- Brings a battery's current from its socket to two fuses in a drone's power unit.
- Datum: the socket's 6 mm pin, which enters from above and is soldered in. On one straight line through it: the main fuse's M6 bolt at +23 mm and a small fuse's M5 bolt at -30 mm. Both screws come from above. On top of the bar, the socket's body covers 15 mm to each side of the pin along this line, and the fuses' tabs start at +16.4 and -24.5 mm.
- It lies flat on an insulating carrier, which has recesses under the fuse bolts and can take M4 threads elsewhere. Its top is 3.04 mm above the carrier, level with the other bars.
- Current to the main fuse: 173 A, or 345 A if the other battery fails; 465 A for moments.
- Live neighbours: edges 18 mm to each side of the line, and ends at -51 and +65 mm. Keep at least 5 mm of air.
- 300 a year.

At 345 A the joints matter more than the bar, so no contact may be clamped through plastic. The fuses are screwed into steel clinch nuts pressed into the copper, in holes of 8.7 and 6.4 mm, and the nuts' bodies sit in the carrier's recesses.

The bar is 22 mm wide, which leaves 7 mm of air on each side and 67 mm² of copper. Over the 23 mm to the main fuse that is about 6 µΩ, or 0.7 W at 345 A and 1.3 W at the peak. It is 71 mm long and ends 9 mm past each fuse bolt. The pin has a 6.2 mm hole, with room for solder. One M4 screw through a 4.5 mm hole, between the pin and the small fuse, holds the bar down so that the solder joint need not hold it. It is laser-cut from 3.04 mm sheet and tinned.

The part in build123d (millimetres):

```python
"""Input busbar. From a pack's socket to its two fuses; it lies along x, about its middle line.
The socket's pin is at x = 74, and the carrier's top at z = 0."""

from build123d import *

BAR = 3.04
PAD_Y = 8
PLUS_Y = 38
TERMINAL_X = 14
INPUT_X = (35, 106)
INPUT_W = 22
PACK_FUSE_X = 97
FUSE_PITCH = PLUS_Y - PAD_Y
PACK_PLUG_AT = (74, -6)
CLEAR = {3: 3.4, 4: 4.5, 5: 5.5, 6: 6.6, 8: 9}
CLINCH = {4: (5.4, 7.9, 2), 5: (6.4, 8.7, 2), 6: (8.7, 11, 4)}  # a clinch nut's hole, diameter and height


def pierce(*patterns):
    """Round holes in the sketch that is being drawn, from (diameter, places) pairs."""
    for d, places in patterns:
        with Locations(*places):
            Circle(d / 2, mode=Mode.SUBTRACT)


PIN_HOLE = 6.2
INPUT_SCREW_X = 54.5

with BuildPart() as bar:
    with BuildSketch():
        with Locations((sum(INPUT_X) / 2, 0)):
            RectangleRounded(INPUT_X[1] - INPUT_X[0], INPUT_W, 2)
        pierce((CLINCH[5][0], [(TERMINAL_X + FUSE_PITCH, 0)]), (CLEAR[4], [(INPUT_SCREW_X, 0)]), (PIN_HOLE, [(PACK_PLUG_AT[0], 0)]), (CLINCH[6][0], [(PACK_FUSE_X, 0)]))
    extrude(amount=BAR)

result = bar.part
```
